Two circuit boards are screwed face to back, and the gap between them is too small for a USB plug. Please design what goes between them; we need 10,000 a year.

The front board is 51.6 wide and 1.6 thick. Five M3 screws pass through it, 6.8 above its lower edge, at 0, ±11.43 and ±21.59 from the middle. Each carries a different signal or supply, so they must stay insulated from one another. The parts on its back begin 14.5 above the lower edge.

The screws reach 6.8 behind the front board's face and run into steel bushes, 6 across and 6 high, on the rear board. They need at least 3 of thread.

The plug is 8.5 thick and centred 1.2 behind the front board's back. Lights on the rear board stand 1.6 high below it. Pupils do the assembly, so loose bits get lost.

The plug and the lights need 1.2 + 4.25 + 1.6 = 7.1 between the boards, and the bushes give 6. The screws allow at most 6.8 - 1.6 - 3 = 2.2 of packing. Sheet of 1.5 falls between the two limits: the gap becomes 7.5, the plug clears by 0.4, and 3.7 of thread engages.

Five washers would do the same, but a pupil would drop them. One strip across all five screws is a single piece to handle. Acrylic insulates, and a laser cuts it from flat sheet without a tool.

The strip is as wide as the front board, and 12 high, which stops 2.5 short of the parts on the board's back. Its five holes are 3.2, clear of the M3 threads.

The model, in build123d:

```python
"""Board spacer."""

from build123d import *

M3_CLEAR = 3.2
EDGE_R = 1
CONTROLLER_W = 51.6
RING_X = (-21.59, -11.43, 0, 11.43, 21.59)  # micro:bit edge connector: P0, P1, P2, 3 V, ground
RING_Y = 6.8
SPACER_H, SPACER_T = 12, 1.5  # the M3 x 8 screws engage 3.7

with BuildPart() as spacer:
    with BuildSketch():
        RectangleRounded(CONTROLLER_W, SPACER_H, EDGE_R, align=(Align.CENTER, Align.MIN))
    extrude(amount=SPACER_T)
    with Locations(*[(x, RING_Y, SPACER_T) for x in RING_X]):
        Hole(M3_CLEAR / 2)

result = spacer.part
```
